The small front wing needs a skin on each side of the nose. The spar inside carries the rotor; your part gives the lifting shape and keeps out rain.

Datum: the spar's axis, with spans measured from the aircraft's centreline. The spar is 50 mm wide and 25 high. A cable way 34 wide and 18 high lies 51 ahead of its axis. At the root the skin passes a frame through a slot 42 high that starts at span 97. It must begin inside the nose, whose side lies at spans of 108 to 160. At the tip it must enter a round pylon whose surface starts at span 690, and stop before a plate at 734.

Each side needs at least 0.11 m² of area. Air load is 1.9 kPa. Ribs and foam are fitted to your shape. Twelve a year.

With a constant section, this skin needs no press form. I laser-cut one sheet of 0.6 mm 5052, roll it to two radii until the trailing edges meet, and paint it. The leading edge has no seam to leak.

The nose has a radius of 11 mm and the flanks 410 mm, with 2 mm flats between them where the rolls change over. Behind the flanks the sheet runs straight to the trailing edge. This gives a chord of 210 mm and a thickness of 37.4, which passes the 42 mm slot. The thickest place lies almost over the spar, and the cable way still fits ahead of it.

The skin runs from span 100 to 702, so both ends are hidden in nose and pylon. That is 602 x 210 mm, or 0.126 m². The foam supports the thin sheet against the air load.

The part in CadQuery (millimetres):

```python
"""Canard skin, as it lies on the right: x forward, y up, and z outboard from its root end at span 100. The spar's axis is at x = -296, y = 0."""

import math
import cadquery as cq

BUTT = 0.2  # about this gap is left for glue between the sheet's two trailing edges
SKIN = 0.6
CANARD_LE = 210
CANARD_FROM = 100
CANARD_TO = 702
CANARD_NOSE, CANARD_NOSE_TURN, CANARD_FLANK, CANARD_FLANK_TURN, CANARD_LAND = 11, 79, 410, 26, 2


def sin(degrees):
    return math.sin(math.radians(degrees))


def cos(degrees):
    return math.cos(math.radians(degrees))


def chord(heading, radius, turn):
    """From the start to the end of an arc that turns to the left."""
    length = 2 * radius * sin(abs(turn) / 2)
    return cq.Vector(length * cos(heading + turn / 2), length * sin(heading + turn / 2))


def walk(path, heading, moves):
    """Draws on from the path's end: a move is a length, or (radius, turn to the left)."""
    for move in moves:
        if isinstance(move, tuple):
            radius, turn = move
            path = path.tangentArcPoint(chord(heading, radius, turn).toTuple())
            heading += turn
        else:
            path = path.polarLine(move, heading)
    return path


def canard_moves(tail, depth=0.0, side=1):
    """Moves round the canard's (x, y) section, `depth` under its outside; side -1 goes round to the right."""
    flank = (CANARD_FLANK - depth, side * CANARD_FLANK_TURN)
    nose = (CANARD_NOSE - depth, side * 2 * CANARD_NOSE_TURN)
    return [tail, flank, CANARD_LAND, nose, CANARD_LAND, flank, tail]


# the upper half's outside, from the leading edge to the end of the flank
heading = 90 + CANARD_NOSE_TURN
half = (
    cq.Vector(-CANARD_LE, 0)
    + chord(90, CANARD_NOSE, CANARD_NOSE_TURN)
    + cq.Vector(cos(heading), sin(heading)) * CANARD_LAND
    + chord(heading, CANARD_FLANK, CANARD_FLANK_TURN)
)
lean = CANARD_NOSE_TURN + CANARD_FLANK_TURN - 90
tail = (half.y - SKIN - BUTT / 2) / sin(lean)

# the section of bent sheet: round the outside, through the metal, and back along the inside
section = cq.Workplane("XY").moveTo(half.x - tail * cos(lean), tail * sin(lean) - half.y)
section = walk(section, -lean, canard_moves(tail))
section = section.polarLine(SKIN, lean - 90)
section = walk(section, lean, canard_moves(tail, SKIN, -1))

result = section.close().extrude(CANARD_TO - CANARD_FROM)
```
